Each robot has two large servo motors, and this is their front end, so 800 are needed a year. Its mounting face is the datum. The robot offers a 110 mm bore at least 4 mm deep and four M8 threads on a 145 mm circle, and the joint must keep grease in. Inside are a 6204 bearing (20 × 47 × 14 mm), 6 to 20 mm behind the datum, and a 20 × 35 × 7 mm shaft seal ending 3 mm ahead of it. The frame starts 20 mm behind, with a 115.05 mm bore and four M5 threads at 64 mm radius; the stator starts at 31 mm, and its windings, 109 mm across, reach forward to 21 mm. A pinion loads the shaft with 630 N, 45 mm ahead; the rear bearing is centred 123.5 mm behind. Motor heat must pass into the robot.

The front bearing carries the overhung pinion: 630 × (1 + 58 / 110.5) = 960 N. A solid 20 mm flange holds it stiffly and conducts the heat, so I turn it from square aluminium bar. The 130 mm square leaves 9 mm outside the M8 holes, and its corners are turned down to 172 mm.

The 109.97 mm pilot is 3 mm high, and an O-ring groove lies round it in the mounting face. The bearing's seat is 47.03 mm: the ring is fixed with retaining compound, because aluminium expands more than the steel ring and a light press fit would loosen. A 2 mm shoulder separates bearing and seal.

At the back a thin spigot, 115.02 mm outside and 111 mm inside, centres the frame. It is 11 mm long, so it reaches the stator and surrounds the windings without touching them. The frame screws' heads are sunk below the mounting face.

The part in FreeCAD (millimetres):

```python
"""Large motor flange."""

import math
import FreeCAD as App
import Part
from FreeCAD import Vector

LEAD_IN = 0.5
REDUCER_FIT = 0.02
BONDED = 0.03
CLEARANCE = {2.5: 2.9, 3: 3.4, 4: 4.5, 5: 5.5, 6: 6.6, 8: 9, 10: 11}
COUNTERBORE = {2.5: 5, 3: 6, 4: 8, 5: 9.5, 6: 10.5, 8: 14, 10: 17}
THIN_CORD = 1.5
GROOVE = 2
SQUEEZED = 0.8  # what is left of a seal's thickness once it is fitted
BALL_BEARINGS = {"6204": (20, 47, 14)}


class LARGE:
    side = 130
    corners = 172
    flange = 20
    pilot = 110
    pilot_play = 0.03
    o_ring = 112
    pcd = 145
    screw = 8
    ring_r = 64
    ring_screw = 5
    stator = 115
    winding = 10
    front = "6204"
    seal = (20, 35, 7)


PILOT_HIGH = 3
STATOR_RIM = 2
STATOR_PLAY = 0.05  # for epoxy: the stator is bonded into its frame, and cured hot


def polar(radius, angle):
    return (radius * math.cos(math.radians(angle)), radius * math.sin(math.radians(angle)))


def circle_of(pcd, count, first=0):
    return [polar(pcd / 2, first + 360 * k / count) for k in range(count)]


def spun(points):
    """A solid of revolution about z, through (radius, height)."""
    corners = [Vector(r, 0, z) for r, z in points]
    face = Part.Face(Part.makePolygon(corners + corners[:1]))
    return face.revolve(Vector(0, 0, 0), Vector(0, 0, 1), 360)


def drilled(spots, d, top, depth):
    return [Part.makeCylinder(d / 2, depth, Vector(x, y, top - depth)) for x, y in spots]


def ring_groove(bore):
    """The groove for a thin cord."""
    radius, deep = (bore + THIN_CORD) / 2, SQUEEZED * THIN_CORD
    outer = Part.makeCylinder(radius + GROOVE / 2, deep, Vector(0, 0, -deep))
    return outer.cut(Part.makeCylinder(radius - GROOVE / 2, deep + 2, Vector(0, 0, -deep - 1)))


def flange_blank(size):
    stack = -size.flange - size.winding - 1
    (_, bearing, wide), (_, seal, seal_wide) = BALL_BEARINGS[size.front], size.seal
    back, edge = -size.flange, LEAD_IN
    bearing_end, seal_end = wide - size.flange, PILOT_HIGH - seal_wide

    rim = (size.stator + STATOR_PLAY - max(size.pilot_play, REDUCER_FIT)) / 2
    corner = size.corners / 2
    pilot = (size.pilot - size.pilot_play) / 2
    outside = [(rim - edge, stack), (rim, stack + edge), (rim, back),
               (corner - edge, back), (corner, back + edge), (corner, -edge), (corner - edge, 0),
               (pilot, 0), (pilot, PILOT_HIGH - edge), (pilot - edge, PILOT_HIGH)]

    bore = size.stator / 2 - STATOR_RIM
    bearing_r = (bearing + BONDED) / 2
    lip = (seal - 3) / 2
    seal_r = seal / 2
    inside = [(bore + edge, stack), (bore, stack + edge), (bore, back),
              (bearing_r + edge, back), (bearing_r, back + edge), (bearing_r, bearing_end),
              (lip + edge, bearing_end), (lip, bearing_end + edge), (lip, seal_end - edge), (lip + edge, seal_end),
              (seal_r, seal_end), (seal_r, PILOT_HIGH - edge), (seal_r + edge, PILOT_HIGH)]
    return spun(outside + inside[::-1])


def flange_cuts(size):
    ring_spots = circle_of(2 * size.ring_r, 4, 22.5)
    sunk = size.ring_screw + 0.5
    return [*drilled(ring_spots, COUNTERBORE[size.ring_screw], 0, sunk),
            *drilled(ring_spots, CLEARANCE[size.ring_screw], -sunk, size.flange - sunk),
            # mounting holes
            *drilled(circle_of(size.pcd, 4, 45), CLEARANCE[size.screw], 0, size.flange),
            ring_groove(size.o_ring)]


size = LARGE

flange = flange_blank(size)
flange = flange.common(Part.makeBox(size.side, size.side, 100, Vector(-size.side / 2, -size.side / 2, -50)))
for tool in flange_cuts(size):
    flange = flange.cut(tool)

result = flange
Part.show(result)
```
